This part hangs a coolant pump through a tank's lid and leads the liquid up. Heights are from the lid's top face.

- Lid: 122 mm opening, four M6 bolts on a 140 mm circle. Tank floor at −320.
- Impeller: 75 mm, vanes on both faces, turning from −276.6 to −264.4. Its 20 mm hub ends at −250.5; a 16 mm shaft continues upward.
- Casing cover: flat, at −277, with a 34 mm intake.
- Lower bearing: 6203, 40 x 12 mm, underside at +5, loaded with 100 N downward.
- Motor shell: 139 mm bore from +43, held by two M5 bolts on a 127 mm circle, 90° from the outlet. A rivet nut in its wall, 8 mm across, reaches 6.5 mm inside the bore at +50, 104° clockwise from the outlet seen from above.
- Outlet: 3/4-14 NPT female, sideways above the lid. Its adapter sweeps a 37 mm circle.

It passes 40 l/min at up to 1 bar. Gritty coolant stands 40 to 220 mm below the lid. We need 3,000 a year.

Flange, legs, delivery pipe, casing and bearing seat are one sand casting in iron, so the cover is the only joint in the casing. Seats are machined afterwards.

One leg is the riser, 30 mm square outside and 20 mm inside. With rounded corners that is about 370 mm², so 40 l/min runs at 0.00067 / 0.00037 = 1.8 m/s. 

Nothing may rub in grit. The crown's 23 mm hole leaves 1.5 mm round the hub and 3.5 mm round the shaft. The 77 mm chamber leaves 1 mm round the impeller and 0.4 mm above its vanes. A 7 mm slot under the crown feeds a second 34 mm eye, which balances the thrust; it lies 32 mm below the lowest liquid.

The foot fits a 119 mm circle about 8 mm off the axis, so it goes through the lid off centre. A 121 mm pilot then centres the flange. The outlet, 25 mm up, lets the adapter turn 6 mm clear of the lid.

The part in build123d (millimetres):

```python
"""Column body. Heights are from the casing cover's underside, 282 mm below the lid's top face."""

import math
from build123d import *

EDGE = 0.5  # chamfer on the cut edges that a hand meets
COVER_T = 5
CHAMBER_Z = 18
CHAMBER_D = 77
EYE_D = 34  # both intakes alike, so that the impeller's two sides hold the same pressure
VOLUTE = [(38, 10), (39, 90), (40.5, 180), (43.5, 260), (47.5, 345)]  # radius and angle from the tongue on
CASING_D, CASING_AT, ROOF_Z, FUNNEL_D = 93, (1.5, -2.5), 23, 58
LUGS, LUG_D = [(54, 36), (47, 110), (46.5, 219), (52.5, 337)], 14  # radius and angle
CROWN_D, CROWN_Z, CROWN_T, CROWN_HOLE, BRIDGE_W = 60, 30, 8, 23, 20
RISER_W, RISER_R, RISER_X, RISER_FOOT_X, RISER_JOG, RISER_BEND = 30, 11, 38, 52, (43, 97), 100
LEG_R, LEG_W, LEG_T, RIB_X, RIB_T = 43, 34, 9, 23, 8
IRON_WALL = 5
FLANGE_Z, FLANGE_T, FLANGE_D, HEAD_D = 282, 8, 155, 142
BRIM_Z = FLANGE_Z + FLANGE_T - 0.5  # the flange's top is drafted toward its rim
NOTCH_CIRCLE, NOTCH_W, NOTCH_Z, PAD_W, PAD_X, PORT_Z = 130, 22, 316, 37, 75, FLANGE_Z + 25
NPT_34 = 26.67
PORT_THREAD, PORT_DRILL, PORT_DEPTH, PORT_CORE = 17, 23.6, 22, 19
MOUNT_CIRCLE = 140
MOUNT_HOLE = 7
BOLT_CIRCLE = 127
PILOT_D, PILOT_Z = 121, FLANGE_Z - 4  # for a tank opening of 122, which the foot passes
HUB_Z, HUB_D, BOWL_D, BOWL_Z, LIP_HOLE = 276, 52, 128, FLANGE_Z + FLANGE_T, 18
DRAIN_D, DRAIN_AT, DRAIN_Z = 4, 112, BOWL_Z + 2.5
SPIGOT_D, SPIGOT_H = 138.95, 4
SHELL_Z = 325
SHELL_D = 143
HOOD_AT = -104
LOWER, LOWER_Z, LOWER_SEAT, SEAT_LEAD = (17, 24.4, 40, 12), 287, 39.98, 1
TAP_M4 = (4, 9, 3.3, 10.5)
TAP_BOLT = (5, 15, 4.2, 17)
UP = (Align.CENTER, Align.CENTER, Align.MIN)
DOWN = Rot(180, 0, 0)
OUTWARD = Rot(0, 90, 0)


def polar(radius, angle):
    return radius * math.cos(math.radians(angle)), radius * math.sin(math.radians(angle))


LUG_PLACES = [polar(*lug) for lug in LUGS]
MOUNT_PLACES = [polar(MOUNT_CIRCLE / 2, 45 + 90 * k) for k in range(4)]
BOLT_PLACES = [(0, side * BOLT_CIRCLE / 2) for side in (-1, 1)]


def turned(*corners):
    """A solid of revolution about z from corners (radius, z) or (radius, z, fillet)."""
    with BuildPart() as part:
        with BuildSketch(Plane.XZ) as section:
            Polygon(*[corner[:2] for corner in corners], align=None)
            for r, z, *radius in corners:
                if radius:
                    fillet(section.vertices().sort_by_distance((r, z, 0))[0], radius[0])
        revolve(axis=Axis.Z)
    return part.part


def stepped(*steps, z=0, bore=0):
    """Cylinders (diameter, length), one on the other from z upward."""
    corners = [(bore / 2, z)]
    for d, length in steps:
        corners += [(d / 2, z), (d / 2, z + length)]
        z += length
    return turned(*corners, (bore / 2, z))


def tapped(d, thread, core, depth):
    """A blind tapped hole from z = 0 upward, ending in the drill's point."""
    return turned((0, 0), (d / 2, 0), (d / 2, thread), (core / 2, thread), (core / 2, depth), (0, depth + 0.3 * core))


def casing_outline():
    """The volute's outside, drawn out to the screw lugs."""
    with BuildSketch() as outline:
        with Locations(CASING_AT):
            Circle(CASING_D / 2)
        with Locations(*LUG_PLACES):
            Circle(LUG_D / 2)
        make_hull()
    return outline.sketch


def riser(inset, top):
    """The hollow leg, or with an inset its bore: it sweeps in from the volute and rises to the head."""
    with BuildPart() as part:
        with BuildLine(Plane.XZ):
            FilletPolyline((RISER_FOOT_X, COVER_T), (RISER_FOOT_X, RISER_JOG[0]), (RISER_X, RISER_JOG[1]), (RISER_X, top), radius=RISER_BEND)
        with BuildSketch(Plane.XY.offset(COVER_T)), Locations((RISER_FOOT_X, 0)):
            RectangleRounded(RISER_W - 2 * inset, RISER_W - 2 * inset, RISER_R - inset)
        sweep()
    return part.part


def body_outside():
    """Casing, legs, crown and head, without their hollows."""
    top, rim = SHELL_Z + SPIGOT_H, FLANGE_D / 2
    with BuildPart() as part:
        with BuildSketch(Plane.XY.offset(COVER_T)):
            add(casing_outline())
        extrude(amount=ROOF_Z - COVER_T)
        fillet(part.edges().group_by(Axis.Z)[-1], 4)
        with BuildSketch(Plane.XY.offset(COVER_T)) as leg:
            Circle(LEG_R)
            Polygon((LEG_T - LEG_R, 0), (LEG_T - LEG_R - 1, LEG_W / 2), (-LEG_R - 1, LEG_W / 2), (-LEG_R - 1, -LEG_W / 2), (LEG_T - LEG_R - 1, -LEG_W / 2), align=None, mode=Mode.INTERSECT)
            fillet([v for v in leg.vertices() if abs(v.Y) > 1], 2)
        extrude(amount=CROWN_Z + CROWN_T / 2 - COVER_T)
        with BuildSketch(Plane.XY.offset(CROWN_Z + CROWN_T / 2)) as ribbed:
            add(leg.sketch_local)
            SlotCenterPoint((LEG_T - LEG_R + 2, 0), (-RIB_X - RIB_T / 2, 0), RIB_T)
            fillet([ribbed.vertices().sort_by_distance((LEG_T - LEG_R, side * RIB_T / 2, 0))[0] for side in (-1, 1)], 3)
        extrude(amount=FLANGE_Z - CROWN_Z)
        add(riser(0, FLANGE_Z))
        # The crown spans the legs and screens the upper intake
        with BuildPart() as crown:
            with BuildSketch(Plane.XY.offset(CROWN_Z)) as plan:
                Circle(CROWN_D / 2)
                with Locations((4, 0)):
                    Rectangle(2 * LEG_R, BRIDGE_W)
                fillet(plan.vertices(), 4)
            extrude(amount=CROWN_T)
            fillet(crown.edges().filter_by(Plane.XY), 3)
        add(turned((0, HUB_Z), (PILOT_D / 2 - 1, PILOT_Z), (PILOT_D / 2, PILOT_Z + 1), (PILOT_D / 2, FLANGE_Z),
                   (rim - EDGE, FLANGE_Z), (rim, FLANGE_Z + EDGE), (rim, BRIM_Z - EDGE), (rim - EDGE, BRIM_Z),
                   (HEAD_D / 2, FLANGE_Z + FLANGE_T), (HEAD_D / 2, SHELL_Z), (SPIGOT_D / 2, SHELL_Z), (SPIGOT_D / 2, top - 0.5), (SPIGOT_D / 2 - 0.5, top), (0, top)))
        fillet(part.edges(Select.NEW), 1.8)
        with BuildPart() as pad:
            with Locations((PAD_X - 8, 0, FLANGE_Z + FLANGE_T / 2)):
                Box(16, PAD_W, SHELL_Z - FLANGE_Z - FLANGE_T / 2, align=UP)
            chamfer(pad.faces().sort_by(Axis.X)[-1].edges(), EDGE)
    return part.part


def waterway():
    """Volute, riser bore and the turn to the outlet"""
    bore = RISER_W - 2 * IRON_WALL
    with BuildPart() as part:
        with BuildSketch(Plane.XY.offset(COVER_T)):
            spiral = [polar(*point) for point in VOLUTE]
            with BuildLine():
                ThreePointArc(*spiral[:3])
                ThreePointArc(*spiral[2:])
                Polyline(spiral[-1], (RISER_FOOT_X, -bore / 4), (RISER_FOOT_X, spiral[0][1]), spiral[0])
            make_face()
        extrude(amount=CHAMBER_Z - COVER_T)
        add(riser(IRON_WALL, PORT_Z + bore / 2 + 1))
        fillet(part.edges().group_by(Axis.Z)[-1], 4)
        with Locations(Plane.YZ.offset(RISER_X) * Pos(0, PORT_Z)):
            Cylinder(PORT_CORE / 2, PAD_X - RISER_X, align=UP)
    return part.part


def bowl():
    """The head's hollow, round the bearing hub, the outlet, the notches and the bolts' bosses"""
    top = SHELL_Z + SPIGOT_H
    hub_top, boss = LOWER_Z + LOWER[3] + 1, NOTCH_W / 2 + IRON_WALL
    with BuildPart() as part:
        add(turned((0, hub_top), (HUB_D / 2, hub_top, 2), (HUB_D / 2 + 0.5, BOWL_Z, 3), (BOWL_D / 2 - 1, BOWL_Z, 3), (BOWL_D / 2, top), (0, top)))
        with PolarLocations(NOTCH_CIRCLE / 2, 4, 45):
            add(turned((0, FLANGE_Z), (boss + 1, FLANGE_Z), (boss, NOTCH_Z + IRON_WALL, 3), (0, NOTCH_Z + IRON_WALL)), mode=Mode.SUBTRACT)
        with Locations((0, 0, FLANGE_Z)), PolarLocations(BOLT_CIRCLE / 2, 2, 90):
            Cone(7.5, 6.5, top - FLANGE_Z + 1, align=UP, mode=Mode.SUBTRACT)
        with BuildSketch(Plane.YZ.offset(RISER_X - RISER_W / 2)):
            SlotCenterPoint((0, BOWL_Z), (0, PORT_Z), PAD_W)
        extrude(amount=PAD_X, mode=Mode.SUBTRACT)
        with Locations((0, 0, SHELL_Z + 1)), PolarLocations(SHELL_D / 2 - 4, 1, HOOD_AT):  # a gap in the spigot clears the rivet nut in the shell
            Box(10, 12, SPIGOT_H - 1, align=UP)
    return part.part


def notches():
    """Room for the heads of the mounting bolts."""
    with BuildPart() as part:
        with BuildSketch(Plane.XY.offset(FLANGE_Z + FLANGE_T)), PolarLocations(NOTCH_CIRCLE / 2 + 10, 4, 45):
            SlotCenterToCenter(20, NOTCH_W)
        extrude(amount=NOTCH_Z - FLANGE_Z - FLANGE_T)
    return part.part


def upper_intake():
    """The funnel through the casing's roof."""
    return turned((0, CHAMBER_Z - 3), (EYE_D / 2, CHAMBER_Z - 3), (EYE_D / 2, CHAMBER_Z + 2.5), (FUNNEL_D / 2, ROOF_Z), (0, ROOF_Z))


with BuildPart() as part:
    add(body_outside())
    for hollow in (waterway(), bowl(), notches(), upper_intake()):
        add(hollow, mode=Mode.SUBTRACT)
    add(stepped((CHAMBER_D, CHAMBER_Z - COVER_T), (CROWN_HOLE, CROWN_Z), z=COVER_T), mode=Mode.SUBTRACT)
    # Housing seat 6203, N7, relieved under the inner ring
    add(stepped((LIP_HOLE, LOWER_Z - HUB_Z - 1), (LOWER_SEAT - 6, 1), (LOWER_SEAT, LOWER[3]), z=HUB_Z), mode=Mode.SUBTRACT)
    with Locations((0, 0, LOWER_Z + LOWER[3])):
        Cone(LOWER_SEAT / 2, LOWER_SEAT / 2 + SEAT_LEAD, SEAT_LEAD, align=UP, mode=Mode.SUBTRACT)
    with Locations(Rot(0, 0, DRAIN_AT) * Pos(HEAD_D / 2, 0, DRAIN_Z) * OUTWARD):  # drains the motor
        Hole(DRAIN_D / 2, 12)
    with Locations((PAD_X, 0, BRIM_Z)):  # the flange is flat before the pad
        Box(FLANGE_T, FLANGE_D, FLANGE_T, align=(Align.MIN, Align.CENTER, Align.MIN), mode=Mode.SUBTRACT)
    with Locations(Pos(PAD_X, 0, PORT_Z) * Rot(0, -90, 0)):  # 3/4 NPT port
        add(tapped(NPT_34, PORT_THREAD, PORT_DRILL, PORT_DEPTH), mode=Mode.SUBTRACT)
    with Locations(*MOUNT_PLACES):
        add(stepped((MOUNT_HOLE, FLANGE_T + 1), z=FLANGE_Z), mode=Mode.SUBTRACT)
    with Locations(*[Pos(x, y, COVER_T) for x, y in LUG_PLACES]):
        add(tapped(*TAP_M4), mode=Mode.SUBTRACT)
    with Locations(*[Pos(x, y, SHELL_Z + SPIGOT_H) * DOWN for x, y in BOLT_PLACES]):
        add(tapped(*TAP_BOLT), mode=Mode.SUBTRACT)

result = part.part
```
